- This bar joins two guided air cylinders and lifts two wire cutters together by 20 mm.
- Datum: the left cylinder's axis, on top of its moving plate; x to the right, y to the rear.
- The second cylinder stands at x = 315. Each plate is 91 × 38 mm, with M6 threads 18 mm either side of its axis.
- The cutters' feet stand on the bar's top at x = 94 and x = 409. Each is held by two M5 screws, 13 mm either side of that point, at y = -15.
- Each cutter loads the bar with up to 50 N, weight and wire pull together.
- When raised, the bar comes level with turning discs, whose edges reach forward to y = 22.
- At every height it also has three sliding pushers behind it, which reach forward to y = 21, and the stand's right end plate, which reaches to y = 20 from x = 455.5 to 475.5.
- Scraps of copper wire fall on it. 100 a year.

Stiffness matters more than strength, because the right cutter stands 94 mm beyond the last cylinder. With a section of 40 × 14 mm, I = 40 × 14³ / 12 = 9,150 mm⁴. Steel then sags 50 × 94³ / (3 × 210,000 × 9,150) = 0.007 mm there, which the cutters won't notice.

So it is a plain bar of S235, milled all over from a laser-cut blank and plated. The 14 mm also gives the M5 screws a long thread right through, and lets the M6 heads sink 6.5 mm, clear of anything on top.

The rear edge lies at y = 19, which leaves 3 mm to the turning discs, 2 mm to the pushers and only 1 mm to the stand's end plate. So the bar is pushed forward, by the 0.3 mm of play in its M6 holes, while their screws are tightened. The front edge lies at y = -21, 6 mm beyond the feet's screws. The bar is 547 mm long and runs on past the right cutter. Four spare M4 threads sit in its front edge, two under each cutter.

CAD program (CadQuery, mm):

```python
"""Lift bar. The brief's datum lies at x = -157.5, y = -86, z = 86 here."""

import cadquery as cq

BOTH = (-1, 1)
STATION_PITCH = 315
STATIONS = {"left": -STATION_PITCH / 2, "right": STATION_PITCH / 2}
LIFT_Y, LIFT_BAR_Z, LIFT_BAR_T = -86, 86, 14
CUTTER_X = 94
CUTTER_Y = -85
PITCH = {3: 0.5, 4: 0.7, 5: 0.8, 6: 1, 8: 1.25, 10: 1.5, 12: 1.75, 16: 2}
CLEAR = {3: 3.4, 4: 4.5, 5: 5.5, 6: 6.6, 8: 9, 10: 11, 12: 13.5}
COUNTERBORE = {3: 6.5, 4: 8, 5: 9.5, 6: 11, 8: 14, 10: 18, 12: 20}


def tapped(holes, m, depth):
    """Blind threads, with the core drill two pitches deeper."""
    return holes.cboreHole(m - PITCH[m], m, depth, depth + 2 * PITCH[m])


def gathered(places, points):
    """The holes of several copies, in the frame of the piece that takes them."""
    return [(x + dx, y + dy) for x, y in places for dx, dy in points]


SPINDLES = [(x, 0) for x in STATIONS.values()]
LIFT_PLATE_HOLES = [(s * 18, LIFT_Y) for s in BOTH]
CUTTERS = [(x + CUTTER_X, y + CUTTER_Y) for x, y in SPINDLES]
FOOT_HOLES = [(s * 13, -16) for s in BOTH]
SPARE_TAPS = (-7.5, 7.5)


def make_lift_bar():
    bar = (
        cq.Workplane("XY", origin=(-205, LIFT_Y - 21, LIFT_BAR_Z))
        .box(342 + 205, 19 + 21, LIFT_BAR_T, centered=False)
        .faces(">Z")
        .workplane(origin=(0, 0, 0))
        .pushPoints(gathered(SPINDLES, LIFT_PLATE_HOLES))
        .cboreHole(CLEAR[6], COUNTERBORE[6], 6.5)
        .faces(">Z")
        .workplane(origin=(0, 0, 0))
        .pushPoints(gathered(CUTTERS, FOOT_HOLES))
        .hole(5)
    )
    spare_taps = (
        bar.faces("<Y")
        .workplane(origin=(0, 0, 0))
        .pushPoints([(x + dx, LIFT_BAR_Z + LIFT_BAR_T / 2) for x, _ in CUTTERS for dx in SPARE_TAPS])
    )
    return tapped(spare_taps, 4, 8)


result = make_lift_bar()
```
